A two-stage planetary drive lifts the arm of an exoskeleton, and this is the sun gear of its output stage, with 18 teeth. It meshes with three planets of 36 teeth, module 0.6 and 20° pressure angle, on centres 16.2 mm away. From the sun's free end face, the planets lie between 0.2 and 5.8 mm, and a flat bronze washer, 10 mm across, takes the thrust 0.1 mm below. The first stage's carrier drives the sun: a plate from 6.3 to 10.3 mm with an 8 mm hexagonal opening. Another gear turns 0.2 mm beyond that plate. Peak torque is 3.6 Nm, at up to 180 rpm, in grease for life. The yearly need is 200.

Three planets share 3.6 Nm at a pitch radius of 5.4 mm, so each mesh carries 222 N. Over 5.6 mm of width at module 0.6 that bends a tooth with some 215 MPa. I take 42CrMo4, hardened to 50 HRC, for strength and wear.

The toothed part is 6.3 mm long and ends at the carrier's face. From there a hexagon runs into the plate, 8.03 mm across flats, so it is a press fit of 0.03 mm. It is 3.8 mm long in the 4 mm plate and can't touch the gear behind. Each flat stands 0.015 mm over the opening's edge, and a hard, sharp edge there would shave the plate and loosen the fit. The end therefore has a 45° chamfer, turned down to 7.6 mm across at the end face, so that it enters the 8 mm opening freely. Behind it the flats still grip over 3.6 mm at their middle and 3 mm at the corners.

The hexagon's corners measure 9.27 mm and the teeth's root circle 9.3 mm. The hob can therefore run out over the hexagon, and no groove is needed between the two. The teeth are thinned by 0.05 mm for backlash.

The blank is turned, its hexagon milled and its teeth hobbed. After hardening, the free end face is ground, because it runs on the bronze washer.

The part in build123d (millimetres):

```python
"""Slow sun."""

import math
from build123d import *

PRESS = 0.03
MODULE = 0.6
SUN_TEETH = 18
BACKLASH = 0.05
SUN_HEX = 8
LEAD_IN_D = 7.6  # at the hexagon's end face, less than the opening's 8
SLOW_Z = 13.2
CARRIER_Z = 19.5
CARRIER_T = 4
ADD = Mode.ADD


def polar(r, angle, centre=(0, 0)):
    return centre[0] + r * math.cos(math.radians(angle)), centre[1] + r * math.sin(math.radians(angle))


def pad(sketch, z0, z1, mode=ADD, on=Plane.XY):
    """Extrudes a sketch between two heights over a plane."""
    extrude(on.offset(min(z0, z1)) * sketch, abs(z1 - z0), dir=on.z_dir, mode=mode)


def tooth_flanks(teeth, root, tip, backlash, first=0):
    """Three points on each involute flank, all round a 20 degree gear."""
    base = MODULE * teeth / 2 * math.cos(math.radians(20))
    involute = lambda r: math.tan(a := math.acos(min(base / r, 1))) - a
    half = lambda r: math.degrees((math.pi / 2 - backlash / MODULE) / teeth + involute(MODULE * teeth / 2) - involute(r))
    radii = (root, (root + tip) / 2, tip)
    return [[polar(r, first + 360 * k / teeth - way * half(r)) for r in radii[::way]] for k in range(teeth) for way in (1, -1)]


def toothed(flanks):
    with BuildSketch() as sketch:
        with BuildLine():
            add([edge for a, b in zip(flanks, [*flanks[1:], flanks[0]]) for edge in (Edge.make_three_point_arc(*a), Edge.make_line(a[-1], b[0]))])
        make_face()
    return sketch.sketch


def spur(teeth):
    return toothed(tooth_flanks(teeth, MODULE * (teeth / 2 - 1.25), MODULE * (teeth / 2 + 1), BACKLASH))


with BuildPart() as sun:
    pad(spur(SUN_TEETH), 0, CARRIER_Z - SLOW_Z)
    with BuildSketch(Plane.XY.offset(CARRIER_Z - SLOW_Z)):
        RegularPolygon((SUN_HEX + PRESS) / 2, 6, major_radius=False)
    extrude(amount=CARRIER_T - 0.2)
    length = CARRIER_Z - SLOW_Z + CARRIER_T - 0.2
    # 45 degree lead-in on the hexagon; the cone passes clear of the teeth
    Cone(LEAD_IN_D / 2 + length, LEAD_IN_D / 2, length, align=(Align.CENTER, Align.CENTER, Align.MIN), mode=Mode.INTERSECT)

result = sun.part
```
